An 85 mm wooden gear, 3 mm thick, runs free on a 20 mm journal of a toy's main shaft and needs a face above it to keep it level; the journal's own 23 mm flange lies below, with 0.25 mm of end play. The disc that gives this face turns with the shaft, a plus 13 mm across with 3 mm webs, and also fills what two 3 mm spacers leave of an 11 mm gap to the next bearing. On top of the gear, 23 mm from the shaft, stands a plug head of 9.5 mm diameter that circles the disc, and 20,000 discs are needed a year.

The stack fixes the thickness: 11 less two spacers of 3 mm leaves 5 mm, a stock board. So the disc is laser-cut from 5 mm MDF.

Its diameter is a matter of keeping the gear level. The gear can tilt until it touches the disc's edge on one side and the flange's edge on the other, so a wider disc means less wobble at the teeth. The plug head's near side passes 23 - 4.75 = 18.25 mm from the shaft. A disc of 35 mm clears it by 0.75 mm and holds the tilt to 0.25 / (17.5 + 11.5), or half a degree.

The plus-shaped hole has slots 3.25 mm wide and 13.1 mm long. The shaft's cut edges centre the disc, which matters with so little room to the plug.

The part in FreeCAD (millimetres):

```python
"""Gear disc."""

import FreeCAD as App
import Part
from FreeCAD import Vector

THIN = 3
THICK = 5
PLAY = 0.25                     # a slot over its tab
SNUG = 0.1                      # a push fit, and a hole over the cut edges that centre it
HALF = 6.5
DISC_D = 35


def both_sides(*half):
    """A face that is symmetric about the y axis, from the corners of its right half."""
    corners = [*half, *[(-x, y) for x, y in reversed(half) if x]]
    points = [Vector(x, y, 0) for x, y in corners]
    return Part.Face(Part.makePolygon(points + points[:1]))


def cross_hole(play=PLAY, end_play=SNUG):
    """The hole that keys a disc on a cross shaft; the strips' cut edges centre it."""
    arm, web = HALF + end_play / 2, (THIN + play) / 2
    return both_sides((web, -arm), (web, -web), (arm, -web), (arm, web), (web, web), (web, arm))


diameter = DISC_D
thickness = THICK

disc = Part.makeCylinder(diameter / 2, thickness)
disc = disc.cut(cross_hole().extrude(Vector(0, 0, thickness)))

result = disc
Part.show(result)
```
